- Outer left wall of a benchtop cooling circulator, with one of its two lifting handles.
- From the middle of the front edge, on the bench (x right, y back, z up, mm): outer face x = −110, cabinet depth 420, top z = 480.
- Fascia, grille and the top cover's front and rear lips end at x = −79.5.
- Base: underside z = 20, edge x = −108.5; M4 nuts at (−99, 110 and 310). Feet, 30 wide, at (−90, 60 and 360).
- Bulkhead, behind the removable grille: front face y = 22; nuts at x = −70, z = 31 and 340.
- Rear panel: outer face y = 419; nuts at x = −86.5, z = 60, 250 and 440.
- Top cover: underside z = 479, rests on this part.
- Handle: pocket 86 × 28 at y = 210, z = 417; 200 N upward.
- Corner caps: 3 mm pegs at y = 24 and 396, z = 473.5.
- Protective earth (the machine runs on 220 V): M4 × 10 weld stud, a separate part, on the inner face at y = 375, z = 452.
- About 110 m³/h of warm air leaves here; fingers stay out.
- 1,000 a year.

The wall has to lift half the machine and let its heat out. It is 1 mm DC01, laser cut, bent and powder coated. The earth stud is welded to the bare sheet before coating, and masked from the powder so that the earth connection meets bare metal.

A sill 260 mm long folds under the base, between the feet. The 200 N from the handle then bears on the base at 200 / 260 = 0.8 N/mm, and does not hang on the screws alone. At the top a 360 mm ledge carries the cover and stiffens the edge above the handle's opening.

There are 130 slots of 4 × 34 mm, or 177 cm². At 110 m³/h the air leaves at 110 / 3,600 / 0.0177 = 1.7 m/s. A 4 mm slot keeps fingers out.

Both upright corners are bent into the sheet at 15 mm outside radius, and the edges end 1 mm from the neighbouring covers. At the front a return runs inward, and two 14 mm tabs on it lie against the bulkhead, where the grille hides their screws.

The handle's opening is 86.3 × 28.3 mm, 0.3 mm over the pocket.

CAD program (build123d, mm):

```python
"""Left side."""

from functools import cache
from math import radians, tan
from build123d import *

WIDTH, DEPTH, FLOOR, TOP, CORNER_R = 220, 420, 20, 480, 15
SKIN = 1
SHEET = 1.5
SEAM_X = 80
SEAM = 1
FIT = 0.5
SNAP_FIT = 0.3
SIDE_X = WIDTH / 2
BASE_TOP = FLOOR + SHEET
REAR_Y = DEPTH - SKIN
FASCIA_LOW = 355.5
FLANGE = 18
BULKHEAD_Y = 22
SILL = (80, 340)
TAB_X = 70
TAB_Z = (31, 340)
TAB_W = 14
SLOT, SLOT_PITCH, SLOT_Y, ROW_Z, ROW_PITCH = (4, 34), 10, 141, 73, 50
HANDLE_Z = 417
POCKET = (86, 28)
SLOT_ROWS = [(ROW_Z + i * ROW_PITCH, 0, n) for i, n in enumerate([25, 25, 25, 15, 15, 15])] + [(HANDLE_Z, 15, 10)]  # height, first, count
GUARD_LEG = 15
GUARD_Z = 473.5
PEG_D, PEG_Y, LEDGE = 3, 9, (CORNER_R + GUARD_LEG, DEPTH - CORNER_R - GUARD_LEG)
FEET = [(x, y) for x in (-90, 90) for y in (60, DEPTH - 60)]
M4_WIDE = 5
CLINCH_HOLE = 5.4
CORE_AT, TUBES, TUBE_PITCH, FLAT_TUBE = Vector(0, 39, 142), 20, 10, (20, 2)
FIN_H = TUBE_PITCH - FLAT_TUBE[1]
CORE_Z = (TUBES * TUBE_PITCH + FIN_H) / 2
SHROUD_Y = 78
SHROUD_SCREW = (30, 68)
FAN_FLANGE = 4
FAN_HOLES = 124
FAN_Z = 125
DECK_Z = 210
X, Y, Z = Vector(1, 0, 0), Vector(0, 1, 0), Vector(0, 0, 1)
CUT = Mode.SUBTRACT
SIDES = {"Right side-1": 1, "Left side-1": -1}
PANEL_FIXINGS = [
    *[(side, "Base-1", (s * 99, y, FLOOR - SKIN), -Z, SKIN + SHEET) for side, s in SIDES.items() for y in (110, 310)],
    *[(side, "Bulkhead-1", (s * TAB_X, BULKHEAD_Y - SKIN, z), -Y, 2 * SKIN) for side, s in SIDES.items() for z in TAB_Z],
    *[(side, "Rear panel-1", (s * 86.5, DEPTH, z), Y, SKIN + SHEET) for side, s in SIDES.items() for z in (60, 250, 440)],
    *[("Top cover-1", "Rear panel-1", (x, DEPTH, TOP - 11), Y, SKIN + SHEET) for x in (-55, 55)],
    *[("Rear panel-1", host, (x, REAR_Y, z), Y, 2 * SHEET) for host, z in (("Base-1", FLOOR + 11), ("Deck-1", DECK_Z - 11)) for x in (-45, 45)],
    *[("Base-1", "Bulkhead-1", (x, 10, FLOOR), -Z, SKIN + SHEET) for x in (-30, 30)],
    *[("Fascia-1", "Bulkhead-1", (x, 31, FASCIA_LOW + SKIN), Z, 2 * SKIN) for x in (-35, 35)],
    *[(plate, "Shroud-1", (s * SHROUD_SCREW[0], SHROUD_SCREW[1], CORE_AT.Z + up * (CORE_Z + SHEET)), Z * up, SKIN + SHEET)
      for plate, up in (("End plate-1", 1), ("End plate-2", -1)) for s in (-1, 1)]]
FAN_FIXINGS = [("Fan frame-1", "Shroud-1", (s * FAN_HOLES / 2, SHROUD_Y + FAN_FLANGE, FAN_Z + up * FAN_HOLES / 2), Y, FAN_FLANGE + SKIN)
               for s in (-1, 1) for up in (-1, 1)]
FOOT_FIXINGS = [("Foot", "Base-1", (x, y, FLOOR - 6), -Z, 6 + SHEET) for x, y in FEET]
FIXINGS = PANEL_FIXINGS + FAN_FIXINGS + FOOT_FIXINGS


def at(point, way=Z):
    """The place whose z axis leaves a point along a way."""
    return Plane(point, x_dir=Y if Vector(way).X else X, z_dir=way).location


def bent(radius, *points):
    """Straight runs through the points, with a bend at each corner."""
    here, *rest = map(Vector, points)
    with BuildLine() as line:
        for corner, beyond in zip(rest, rest[1:]):
            a, b = (corner - here).normalized(), (beyond - corner).normalized()
            setback = radius * tan(radians(a.get_angle(b) / 2))
            run = Line(here, corner - a * setback)
            here = TangentArc(run @ 1, corner + b * setback, tangent=a) @ 1
        Line(here, rest[-1])
    return line.wire()


def folded(plane, path, span, t=SKIN, radius=None):
    """Sheet folded along a middle line, between two offsets of the plane."""
    with BuildPart() as p:
        with BuildSketch(plane.offset(span[0])):
            trace(bent(radius or 1.5 * t, *path), t)
        extrude(amount=span[1] - span[0], dir=plane.z_dir)
    return p.part


def pierce(places, d, reach=5):
    """Round holes through the wall at each place of the piece being built."""
    with Locations(*places):
        Cylinder(d / 2, 2 * reach, mode=CUT)


def fixing_holes(copy):
    for held, host, point, way, grip in FIXINGS:
        if copy == held:
            pierce([at(point, way)], M4_WIDE)
        if copy == host:
            pierce([at(point, way) * Pos(0, 0, -grip)], CLINCH_HOLE)


@cache
def make_right_side():
    h = SKIN / 2
    x, edge, low, tab_y = SIDE_X - h, SEAM_X + SEAM / 2, FLOOR - SKIN, BULKHEAD_Y - h
    with BuildPart() as p:
        add(folded(Plane.XY, [(edge, DEPTH - h), (x, DEPTH - h), (x, h), (edge + 2 * SKIN, h)], (low, TOP), radius=CORNER_R - h))
        add(folded(Plane.XY, [(edge + 5, h), (edge + h, h), (edge + h, BULKHEAD_Y - 2 * SKIN)], (BASE_TOP + FIT, TOP - SKIN)))
        for z in TAB_Z:
            add(folded(Plane.XY, [(edge + h, 5), (edge + h, tab_y), (TAB_X - TAB_W / 2, tab_y)], (z - TAB_W / 2, z + TAB_W / 2)))
        # a sill reaches under the base, and a ledge under the top cover stiffens the edge above the handle
        for span, z, up in ((SILL, low, 1), (LEDGE, TOP - SKIN, -1)):
            with Locations((x, DEPTH / 2, z)):  # bend reliefs
                Box(SKIN, span[1] - span[0] + 2 * SKIN, 5 * SKIN, mode=CUT)
            add(folded(Plane.ZX, [(z + 5 * up, x), (z + h * up, x), (z + h * up, SIDE_X - FLANGE)], span))
        with BuildSketch(Plane.YZ.offset(SIDE_X)):
            with Locations(*[(SLOT_Y + (first + i) * SLOT_PITCH, z) for z, first, count in SLOT_ROWS for i in range(count)]):
                Rectangle(*SLOT)
            with Locations((DEPTH / 2, HANDLE_Z)):
                Rectangle(POCKET[0] + SNAP_FIT, POCKET[1] + SNAP_FIT)
        extrude(amount=-SKIN, mode=CUT)
        pierce([at((x, y, GUARD_Z), X) for y in (CORNER_R + PEG_Y, DEPTH - CORNER_R - PEG_Y)], PEG_D + FIT)
        fixing_holes("Right side-1")
    return p.part


result = mirror(make_right_side(), Plane.YZ)
```
